At the back of a motor a small box holds the cable plugs. It is open at its end and on the side toward the motor's axis. One removable part must close both. Distances count from the axis; heights from the box's end face toward the motor.

- Box: 58 mm wide, from 8 to 50 mm off the axis. Beyond 44 mm it narrows evenly to 39 mm. The edge between the two openings is chamfered 0.8 mm.
- The motor's flat steel end plate lies at height 25 mm.
- Four M2.5 threads in the end face, 26 mm to each side of the middle, at 15.5 and 42 mm.
- Two cables leave through the end, 36 mm off the axis and 16.5 mm to each side. Their rubber grommets need holes of 14 and 9 mm in a 1 mm panel; seen from outside the end, with the axis at the top, the 14 mm hole is on the right. The cables are clamped inside the box.
- A 10 mm air line passage runs along the axis and stays free.
- Nothing 1 mm thick or more may enter.
- 400 a year.

Two openings at a right angle suggest one sheet with one fold. The grommets set the thickness at 1 mm, and aluminium 5052 bends at that thickness over a 1 mm inner radius without cracking. The box's chamfered edge clears that radius.

The flat part follows the box's outline and has four 2.9 mm holes for M2.5 screws, plus the 14 and 9 mm grommet holes. The nearest screw holes end more than 5 mm from the bend, so folding doesn't pull them out of shape.

The folded leg stands 0.3 mm off the box, which takes up the scatter of the bend, and stops 0.5 mm short of the end plate. Both gaps are below 1 mm. Its outer face is 6.7 mm from the axis, 1.7 mm clear of the air line's passage.

Laser and press brake need no tooling of their own for 400 lids a year. They are anodised afterwards, with the screw seats kept bare so that the lid is earthed.

The part in build123d (millimetres):

```python
"""Lid. Covers the box's end and, folded up, its open back.

z counts from the motor's end plate, so the box's end face lies at z = -25; the box lies on the -y side of the axis.
"""

from build123d import *

CLEAR = {2.5: 2.9, 3: 3.4, 4: 4.5, 6: 6.6}
BOX_W, BOX_H, BOX_FRONT_Y = 58, 25, -50
BOX_FRONT_W, BOX_FACET_Y = 39, -44
BOX_BACK_Y = -8
LID_T, LID_BEND, LID_GAP, LID_LEG = 1, 1, 0.3, 23.5
LID_FOLD_Y = BOX_BACK_Y + LID_GAP - LID_BEND
LID_SCREWS = [(-26, -42), (26, -42), (-26, -15.5), (26, -15.5)]
CABLE_X, CABLE_Y = 16.5, -36
POWER_GROMMET, SIGNAL_GROMMET = 12, 7  # bores; they guard the lid's edge and are no water seals
GROMMETS = [(-CABLE_X, POWER_GROMMET), (CABLE_X, SIGNAL_GROMMET)]
GROMMET_WALL = 1


def box_outline(back):
    with BuildSketch() as outline:
        right = [(BOX_FRONT_W / 2, BOX_FRONT_Y), (BOX_W / 2, BOX_FACET_Y), (BOX_W / 2, back)]
        Polygon(*right, *[(-x, y) for x, y in reversed(right)], align=None)
    return outline.sketch


with BuildPart() as lid:
    with BuildSketch(Plane.XY.offset(-BOX_H)):
        add(box_outline(LID_FOLD_Y))
        with Locations(*LID_SCREWS):
            Circle(CLEAR[2.5] / 2, mode=Mode.SUBTRACT)
        for x, bore in GROMMETS:
            with Locations((x, CABLE_Y)):
                Circle(bore / 2 + GROMMET_WALL, mode=Mode.SUBTRACT)
    extrude(amount=-LID_T)
    with BuildSketch(Plane.YZ):
        with Locations((LID_FOLD_Y, LID_BEND - BOX_H)):
            Circle(LID_BEND + LID_T)
            Circle(LID_BEND, mode=Mode.SUBTRACT)
            Rectangle(BOX_H, BOX_H, align=(Align.MIN, Align.MAX), mode=Mode.INTERSECT)
        with Locations((LID_FOLD_Y + LID_BEND, LID_BEND - BOX_H)):
            Rectangle(LID_T, LID_LEG, align=Align.MIN)
    extrude(amount=BOX_W / 2, both=True)

result = lid.part
```
